Frame of a vertical screw-driven slide, 600 a year. Positions in mm: x from the centreline, depth from the mounting face, height from the lower end.

Mounting: M6 at x ±45, heights 39 and 119, 12 deep; 5 mm dowels at height 79.
Rail, 15 wide: x −22, depth 23, six M3 at 40 pitch from height 48.
Screw's axis: x 17, depth 23.
Bearing blocks, 42 wide, heights 23–41 and 255–275, backs at depth 5.5, parallel to the rail: M4 at x 1 and 33, 4 mm dowels at 7.5 and 26.5, heights 32 and 261.
End plates at heights 0 and 308: M4 at x/depth ±45/5, −12/20.
Belt case behind: M4 at x −1 and 35, heights 285 and 302; belt 25 wide, above 294.
M8×1 switch: x −26, height 284.
Back M3s, x/height: −43.5/220, −34.5/220, −22/250, 34/184.
The nut sweeps x −4 to 38 beyond depth 8, the carriage's pins x −42 to −38 beyond 34, its plate beyond 39. Thrust 500 N.

A constant channel, 308 mm long and needed 600 times a year, uses 185 m of profile. I extrude it in 6063, saw it, machine seats, slot and holes, and anodise it.

The channel is 100 wide and 38 deep, which leaves 1 mm under the carriage. The 6 mm floor clears the nut by 2 mm. An 8 mm ledge over a closed hollow carries the rail at the screw's depth, so the box stiffens the side that takes the rail's load.

The rail's seat is cut 1 mm into the ledge and leaves a flank to push the rail against. The bearing seats go 0.5 mm into the floor. Flank, seats and dowel holes are cut in one holding, which makes rail and screw parallel.

Ribs thicken the walls to 10 mm at the M6 holes. That leaves 2 mm on each side of the thread. The holes are blind. A 28 mm slot, open at the top, lets the belt through and can be milled from the back.

CAD program (CadQuery, mm):

```python
"""Slide body. Here y is 98 less the brief's depth, and z is its height less 99. The rail's seat and the seats and dowel holes of both bearing blocks are cut in one holding. The machine's bolts and dowels go into blind holes in the two ribs."""

import math
import cadquery as cq

LIFT_DOWN, LIFT_UP = 110, 40  # travel of the slide from where it stands
PITCH = {3: 0.5, 4: 0.7, 5: 0.8, 6: 1}
CLEARANCE = {3: 3.4, 4: 4.5, 5: 5.5, 6: 6.6}
DOWEL_FREE = 4.03
LEAD_IN = 0.3
SLIDE_W, SLIDE_BOTTOM, SLIDE_TOP, SLIDE_FRONT, SLIDE_WALL = 100, -99, 209, 60, 7
SLIDE_BACK, FLOOR_Y, LEDGE_Y, LEDGE_T, LEDGE_X, WEB = 98, 92, 74, 8, -8, 4
SIDE_GROOVE, SIDE_GROOVE_DEEP, RIB = (67, 80), 3, 3
SCREW_PORTS = [(-45, 93), (45, 93), (-12, 78)]
MACHINE_X, MACHINE_Z, MACHINE_THREAD_L, MACHINE_DOWEL = 45, (-60, 20), 12, 5
RAIL_X = -22
RAIL_Y = 75
RAIL_Z = 49
RAIL_W = 15
RAIL_PITCH = 40
RAIL_HOLES = 6
SCREW_X = 17
NUT_Z = 74
NUT_L = 30
NUT_FLANGE_T = 10
HOUSING_W = 42
BLOCK_SCREW_X = 16
BLOCK_DOWEL_X = 9.5
BUFFER_L = 16
BUFFER_IN = 4
FIXED_Z, FIXED_H, FIXED_SCREW_Z = NUT_Z + NUT_L + LIFT_UP + BUFFER_L - BUFFER_IN, 20, 6
FLOAT_H = 18
FLOAT_Z = NUT_Z - NUT_FLANGE_T - LIFT_DOWN - BUFFER_L + BUFFER_IN - FLOAT_H
BLOCK_SEAT_Y = 92.5
CASE_SCREW_X = 18
CASE_SCREW_Z = (186, 203)
BELT_WAY_W = 28
BELT_WAY_Z = 192
SENSOR_X = -26
SENSOR_Z = 185
SENSOR_D = 8
P_CLIP_X = 34
P_CLIP_Z = 94
P_CLIP_REACH = 9
PLUG_X = -16
PLUG_Z = 122
PLUG_W = 18
RECEPTACLE_L = 24
LINK_H = 17
CHAIN_X = -55
CHAIN_Z = 146.5
END_LINK_SCREW_X = 16
SHELF_DROP = 24
SHELF_X, SHELF_Z = CHAIN_X + END_LINK_SCREW_X, CHAIN_Z - LINK_H / 2


def slope(degrees):
    return math.tan(math.radians(degrees))


def turned(profile):
    """A hole's shape from its half profile (radius, height), with its mouth at height 0."""
    return cq.Workplane("XZ").polyline(profile).close().revolve(360, (0, 0), (0, 1)).val()


def tapped(d, length):
    """A blind threaded hole."""
    core, depth = (d - PITCH[d]) / 2, length + 3 * PITCH[d]
    return turned([(0, 0), (d / 2, 0), (d / 2, -length), (core, -length), (core, -depth), (0, -depth - core / slope(59))])


def seat(d, depth, through=False):
    """A dowel hole, H7, with a lead-in."""
    r = d / 2
    if through:
        end = [(r, LEAD_IN - depth), (r + LEAD_IN, -depth), (0, -depth)]
    else:
        end = [(r, -depth), (0, -depth - r / slope(59))]
    return turned([(0, 0), (r + LEAD_IN, 0), (r, -LEAD_IN), *end])


def sink(mouths, at, hole):
    """A pattern of like holes, from their mouths inward."""
    return mouths.pushPoints(at).eachpoint(lambda loc: hole.moved(loc), True)


def through(at, d, ys):
    """Straight holes at (x, z) between two values of y."""
    return cq.Workplane("XZ", origin=(0, ys[0], 0)).pushPoints(at).circle(d / 2).extrude(ys[0] - ys[1])


def block(xs, ys, zs):
    """A box between two values on each axis."""
    return cq.Workplane("XY").box(xs[1] - xs[0], ys[1] - ys[0], zs[1] - zs[0], centered=False).translate((xs[0], ys[0], zs[0]))


def both(size):
    return -size, size


SLIDE_IN = SLIDE_W / 2 - SLIDE_WALL


def slide_wall(s):
    """One wall of the extrusion, from its back round to its inner front corner."""
    out, (near, far) = SLIDE_W / 2, SIDE_GROOVE
    return [(s * out, SLIDE_BACK), (s * out, far), (s * (out - SIDE_GROOVE_DEEP), far), (s * (out - SIDE_GROOVE_DEEP), near),
            (s * out, near), (s * out, SLIDE_FRONT), (s * SLIDE_IN, SLIDE_FRONT)]


SLIDE_SECTION = [*slide_wall(-1), (-SLIDE_IN, LEDGE_Y), (LEDGE_X, LEDGE_Y), (LEDGE_X, FLOOR_Y),
                 (SLIDE_IN - RIB, FLOOR_Y), (SLIDE_IN - RIB, LEDGE_Y + LEDGE_T), (SLIDE_IN, LEDGE_Y + LEDGE_T - RIB), *slide_wall(1)[::-1]]
SLIDE_HOLLOW = (RIB - SLIDE_IN, LEDGE_X - WEB), (LEDGE_Y + LEDGE_T, FLOOR_Y), (SLIDE_BOTTOM, SLIDE_TOP)
RAIL_SEAT = (RAIL_X - RAIL_W / 2, RAIL_X + RAIL_W / 2 + 0.2), (LEDGE_Y, RAIL_Y), (SLIDE_BOTTOM, SLIDE_TOP)  # the rail is pushed against the left flank
BLOCK_SEATS = [(SCREW_X, z + h / 2, HOUSING_W + 2, h + 4) for z, h in ((FIXED_Z, FIXED_H), (FLOAT_Z, FLOAT_H))]  # middle, width, height
SEAT_CORNER = 3.5
RAIL_SCREW_Z = [RAIL_Z + (k - (RAIL_HOLES - 1) / 2) * RAIL_PITCH for k in range(RAIL_HOLES)]
BLOCK_SCREWS, BLOCK_DOWELS = ([(SCREW_X + x, z) for z in (FIXED_Z + FIXED_SCREW_Z, FLOAT_Z + FLOAT_H / 2) for x in both(out)] for out in (BLOCK_SCREW_X, BLOCK_DOWEL_X))
EXIT_D, FLOAT_EXITS = 4.6, [(z, x) for x, z in BLOCK_SCREWS[2:]]  # countersinks where these threads come out in the mounting face
CASE_SCREWS = [(SCREW_X + x, z) for z in CASE_SCREW_Z for x in both(CASE_SCREW_X)]
LUG_X, LUG_Z = -PLUG_W / 2 + 3, RECEPTACLE_L + 5
SHELF_SCREWS = [(SHELF_X + x, SHELF_Z - SHELF_DROP + 7) for x in (-4.5, 4.5)]
BELT_WAY = (SCREW_X - BELT_WAY_W / 2, SCREW_X + BELT_WAY_W / 2), (FLOOR_Y, SLIDE_BACK), (BELT_WAY_Z, SLIDE_TOP + 10)

# the extrusion
body = (
    cq.Workplane("XY", origin=(0, 0, SLIDE_BOTTOM))
    .polyline(SLIDE_SECTION).close()
    .extrude(SLIDE_TOP - SLIDE_BOTTOM)
    .edges("|Z and (not >Y)").fillet(0.5)
    .edges("|Z and >Y").fillet(1)
    .cut(block(*SLIDE_HOLLOW).edges("|Z").fillet(1))
)

# seats of the rail and the bearing blocks, and the way of the belt
body = body.cut(block(*RAIL_SEAT))
for x, z, width, height in BLOCK_SEATS:
    pocket = block((x - width / 2, x + width / 2), (FLOOR_Y, BLOCK_SEAT_Y), (z - height / 2, z + height / 2))
    body = body.cut(pocket.edges("|Y").fillet(SEAT_CORNER))
body = body.cut(block(*BELT_WAY).edges("|Y and <Z").fillet(3.5))

# rail screws
body = body.cut(through([(RAIL_X, z) for z in RAIL_SCREW_Z], 3, (RAIL_Y, LEDGE_Y + LEDGE_T)))

# home switch way and thread
body = body.cut(through([(SENSOR_X, SENSOR_Z)], SENSOR_D + 0.5, (LEDGE_Y, LEDGE_Y + LEDGE_T)))
body = body.cut(through([(SENSOR_X, SENSOR_Z)], SENSOR_D, (FLOOR_Y, SLIDE_BACK)))

# screws of cable clip and receptacle
body = body.cut(through([(P_CLIP_X, P_CLIP_Z - P_CLIP_REACH), (PLUG_X + LUG_X, PLUG_Z + LUG_Z)], 3, (FLOOR_Y, SLIDE_BACK)))

# bearing block screws and dowels
block_seat = cq.Workplane("XZ", origin=(0, BLOCK_SEAT_Y, 0))
body = body.cut(through(BLOCK_SCREWS, 4, (BLOCK_SEAT_Y, SLIDE_BACK)))
body = body.cut(sink(block_seat, BLOCK_DOWELS, seat(DOWEL_FREE, SLIDE_BACK - BLOCK_SEAT_Y, through=True)))

# belt case screws
body = body.cut(through(CASE_SCREWS, CLEARANCE[4], (FLOOR_Y, SLIDE_BACK)))

# machine bolts and dowels, chain bracket screws and countersinks in the mounting face, at (z, x)
mounting_face = cq.Workplane("ZX", origin=(0, SLIDE_BACK, 0))
body = body.cut(sink(mounting_face, [(z, x) for z in MACHINE_Z for x in both(MACHINE_X)], tapped(6, MACHINE_THREAD_L)))
body = body.cut(sink(mounting_face, [(sum(MACHINE_Z) / 2, x) for x in both(MACHINE_X)], seat(MACHINE_DOWEL, 9)))
body = body.cut(sink(mounting_face, [(z, x) for x, z in SHELF_SCREWS], tapped(3, 7.5)))
body = body.cut(sink(mounting_face, FLOAT_EXITS, turned([(0, 0), (EXIT_D / 2, 0), (0, -EXIT_D / 2)])))

# end plate screws
top = cq.Workplane("XY", origin=(0, 0, SLIDE_TOP))
bottom = cq.Workplane("YX", origin=(0, 0, SLIDE_BOTTOM))
body = body.cut(sink(top, SCREW_PORTS, tapped(4, 10)))
body = body.cut(sink(bottom, [(y, x) for x, y in SCREW_PORTS], tapped(4, 10)))

result = body
```
